This housing carries the turning wrist of an underwater gripper, at 300 m. Datum: the wrist's rear face, 40 mm across; distances run aft.

- Wrist's spindle: 19.9 mm with two O-rings, at 5 to 7 and 11 to 13, for a 20 mm bore. An 18 mm collar turns at 16 to 17.
- Bearings and spacers: 28 mm across, 17 to 78; only the outer rings may be held.
- Motor plate: M30 x 1, screwed in from 86 to 80, closing on the stack. Thread lock and 10 N m of tightening hold it against the motor's torque.
- Gripper's tube: 40 mm outside, mouth at 38. Inside it has a 37 mm bore for 8.5 mm, then M36 x 1 to 19 mm deep, and a 35 mm bore beyond.
- Clamp: 40 mm bore, 15 wide, centred at 8.5. Its 4 mm pin reaches to 15.5 mm from the axis, against turning.

The sea pushes the spindle aft with 948 N. The jaws carry 20 N, 197 mm ahead of the datum. Torque peaks at 3 N m. 25 a year.

The spindle must run true in both its seals and its bearings, so the 20 mm seal bore and the 28 mm bearing seat are turned in one chucking, from aluminium bar. The piece is 85.5 mm long and starts 0.5 mm behind the wrist.

The 948 N passes through the bearing stack to the motor plate, and 6 mm of M30 x 1 thread returns it to the housing. In front, a shoulder of 25 mm bore stops the outer ring and leaves the turning collar free.

Outside, the first 37.5 mm is 40 across, flush with the tube and right for the clamp. Then come a sealed 36.9 mm land, an M36 x 1 thread and a 34 mm neck inside the dry tube. The clamp pin's hole is blind and leaves 5.3 mm to the seal bore. Anodising protects it from the sea only while it is whole. Where the stainless pin wears it through, the aluminium would pit, and the zinc anode on the gripper's cap can guard it only through bare metal. So the M36 x 1 threads of housing, tube and cap, which lie dry behind their O-rings, must be masked before anodising, and so must the anode's seat and screw hole in the cap.

The part in CadQuery (millimetres):

```python
"""Roll housing. Z runs forward along the gripper's axis from the jaws' pivots; the wrist's rear face, the brief's datum, lies at Z = -122."""

import cadquery as cq

FINE = 1  # pitch of the M30 and M36 threads
GROOVE = {1.5: (1.25, 2), 2: (1.5, 2.65), 2.5: (2, 3.15)}  # O-ring cord: depth from the bore, width
PLAY = 0.1  # taken off every spigot
RUN_OUT = 2  # plain length at the end of a fine thread
BEARING_D = 28
BEARING_W = 7
THRUST_BEARING_W = 10  # 3902, double-row angular contact: it bears the sea's pressure on a sealed shaft
WIDTH = 395
YELLOW_T = 12
BLACK_T = 15
INNER = WIDTH / 2 - YELLOW_T
PLATE_T = 8
PLATE_THREAD = 30
PLATE_GRIP = PLATE_T - RUN_OUT
ARM_AT = (752, 141, 19)
ARM_D = 40
ARM_TUBE = (-338, -160)
WRIST_Z = (-122, -109, -30)
ARM_SEAT, ARM_THREAD, ARM_SPIGOT = 37, 36, (8, 18)
ROLL_SEAL = 20
ROLL_BEARING_Z = -139
SPACER_L = 22
CIRCLIP_Z = ROLL_BEARING_Z - THRUST_BEARING_W - SPACER_L - BEARING_W
ROLL_NECK, ROLL_PLATE_Z = 34, CIRCLIP_Z - SPACER_L - PLATE_T
KEY_PIN = (4, 14)
ARM_CLAMP_Z = (-285, -130.5)
RAIL_FACE = INNER - BLACK_T - ARM_AT[1]


def corner_treated(points):
    """Chamfers ("C1") the corners that say so."""
    corners = [cq.Vector(p[0], p[1]) for p in points]
    treated = []
    for i, corner in enumerate(corners):
        if len(points[i]) > 2:
            size = float(points[i][2][1:])
            for neighbour in (corners[i - 1], corners[(i + 1) % len(corners)]):
                treated.append(corner + (neighbour - corner).normalized() * size)
        else:
            treated.append(corner)
    return treated


def half_section(points):
    """Corners as (diameter, z), to be revolved about Z."""
    return cq.Workplane("XZ").polyline(corner_treated([(p[0] / 2, *p[1:]) for p in points])).close()


def ring(bore, d, z0, z1):
    return cq.Workplane("XY", origin=(0, 0, z0)).circle(d / 2).circle(bore / 2).extrude(z1 - z0)


def groove(seat, z, cord):
    depth, width = GROOVE[cord]
    return ring(seat - 2 * depth, seat + 1, z, z + width)


def plate_seat(z, way):
    """Corners of the thread for the motor plate, from its mouth at z to the bearings' bore."""
    end, core = z + way * PLATE_GRIP, PLATE_THREAD - FINE
    return [(PLATE_THREAD, z), (PLATE_THREAD, end), (core, end), (core, z + way * PLATE_T), (BEARING_D, z + way * (PLATE_T + 0.5))]


def arm_spigot(z, way):
    """Corners of the sealed M36 x 1 spigot that enters the gripper's tube at z."""
    seat, end, root = z + way * ARM_SPIGOT[0], z + way * ARM_SPIGOT[1], ARM_THREAD - 1.5
    return [(ARM_SEAT - PLAY, z), (ARM_SEAT - PLAY, seat, "C0.4"), (root, seat), (root, seat + way * RUN_OUT), (ARM_THREAD, seat + way * RUN_OUT), (ARM_THREAD, end, "C0.7")]


face, z = WRIST_Z[0] - 0.5, ARM_TUBE[1]
housing = half_section([
    (ROLL_SEAL, face, "C0.8"), (ARM_D, face, "C0.5"), (ARM_D, z), *arm_spigot(z, -1), (ROLL_NECK, z - ARM_SPIGOT[1]), (ROLL_NECK, ROLL_PLATE_Z, "C0.5"),
    *plate_seat(ROLL_PLATE_Z, 1), (BEARING_D, ROLL_BEARING_Z), (25, ROLL_BEARING_Z), (25, ROLL_BEARING_Z + 1), (ROLL_SEAL, ROLL_BEARING_Z + 1),
]).revolve(360, (0, 0, 0), (0, 1, 0))
housing = housing.cut(groove(ARM_SEAT, z - 5, 1.5))

key_hole = (
    cq.Workplane("YZ", origin=(RAIL_FACE, 0, ARM_CLAMP_Z[1]))
    .circle((KEY_PIN[0] + PLAY) / 2)
    .extrude(-(KEY_PIN[1] + 0.2))
)
housing = housing.cut(key_hole)

result = housing
```
